This piece joins a clevis to the structure behind it, at each end of four actuators that shake an upper deck. The datum is the centre of its seat; u runs across the clevis pin and v along it.

- The pin's centre lies 115 mm above the seat.
- Two cheeks, each 25.4 mm thick and 140 mm long in u, are welded on with 88 mm between them in v.
- The structure has M20 threads at u ±115, v ±80 mm. Its face is 228.6 mm high in v.
- The actuator pulls with up to 230 kN and pushes with up to 357 kN, as much as 37° off square, leaning in u.
- The clevis must not creep sideways under reversing load.
- Yearly need: eight.

At 37° the 357 kN push has a sideways part of 215 kN, and it reverses. Clamped bolts alone might slip, so two 25 mm dowels take it: 215 kN over 982 mm² is 219 MPa, which suits hardened pins. They sit at u ±115 mm, midway between the bolts. Their 24.97 mm holes are reamed at erection through both plates, for a tight fit without close drilling.

The base is cut from 25.4 mm S355 plate, 300 × 228 mm. The dowels press on it with 215,000 / (2 × 25 × 25.4) = 169 MPa. Its length leaves 22.5 mm of steel outside each dowel, and its width just fits the face behind. Four 22 mm holes clear the M20 bolts, whose heads stand well outside the cheeks. The plate is painted once the cheeks are welded on.

The model, in build123d:

```python
"""Light clevis base. The origin is the middle of the plate, so its seat lies at z = -12.7 mm; x runs along u and y along v."""

from collections import namedtuple
from build123d import *

ON_BASE = (Align.CENTER, Align.CENTER, Align.MIN)
SIDES = (-1, 1)
T25 = 25.4
T51 = 50.8
CLEAR = {3: 3.2, 4: 4.5, 6: 6.6, 10: 11, 12: 13.5, 16: 17.5, 20: 22, 24: 26, 30: 33}
Swivel = namedtuple("Swivel", "name pin ball neck race race_w clip clip_groove eye_r eye_t eye_l eye_foot gap lug_r lug_t lug_foot base_t height stud")
LIGHT = Swivel("Light", 50, 80, 57, 90, 36, 3, 93.5, 70, T51, 120, 96, 88, 55, T25, 140, T25, 115, 45)  # takes a GE 50 FW-2RS
DOWEL_HOLE = 24.97
LIGHT_BASE, LIGHT_BOLTS = (300, 228), (230, 160)


def grid(pitch, centre=(0, 0)):
    """Four bolts round a centre."""
    return [(centre[0] + i * pitch[0] / 2, centre[1] + j * pitch[1] / 2) for i in SIDES for j in SIDES]


def dowels(pitch, centre=(0, 0)):
    """The holes of two dowels between four bolts, reamed tight through both plates together."""
    return DOWEL_HOLE, [(centre[0] + side * pitch[0] / 2, centre[1]) for side in SIDES]


def drill(holes):
    """Takes drilled and tapped holes out of the part being built. A drill ends in its point."""
    for hole in holes:
        mouth = Plane(hole.at, z_dir=hole.along)
        with Locations(mouth):
            Cylinder(hole.d / 2, hole.depth, align=ON_BASE, mode=Mode.SUBTRACT)
            if hole.tap:
                Cylinder(hole.tap / 2, hole.tap_depth, align=ON_BASE, mode=Mode.SUBTRACT)
            if hole.countersink:
                Cone(hole.countersink / 2, hole.d / 2, (hole.countersink - hole.d) / 2, align=ON_BASE, mode=Mode.SUBTRACT)
        with Locations(mouth.offset(hole.depth)):
            Cone(hole.d / 2, 0, 0.3 * hole.d, align=ON_BASE, mode=Mode.SUBTRACT)


thickness = LIGHT.base_t
outline = LIGHT_BASE
holes = [(CLEAR[20], grid(LIGHT_BOLTS)), dowels(LIGHT_BOLTS)]
edge_holes = ()

with BuildPart() as part:
    with BuildSketch():
        if isinstance(outline, tuple):
            Rectangle(*outline)
        else:
            Polygon(*outline, align=None)
        for d, centres in holes:
            with Locations(*centres):
                Circle(d / 2, mode=Mode.SUBTRACT)
    extrude(amount=thickness / 2, both=True)
    drill(edge_holes)

result = part.part
```
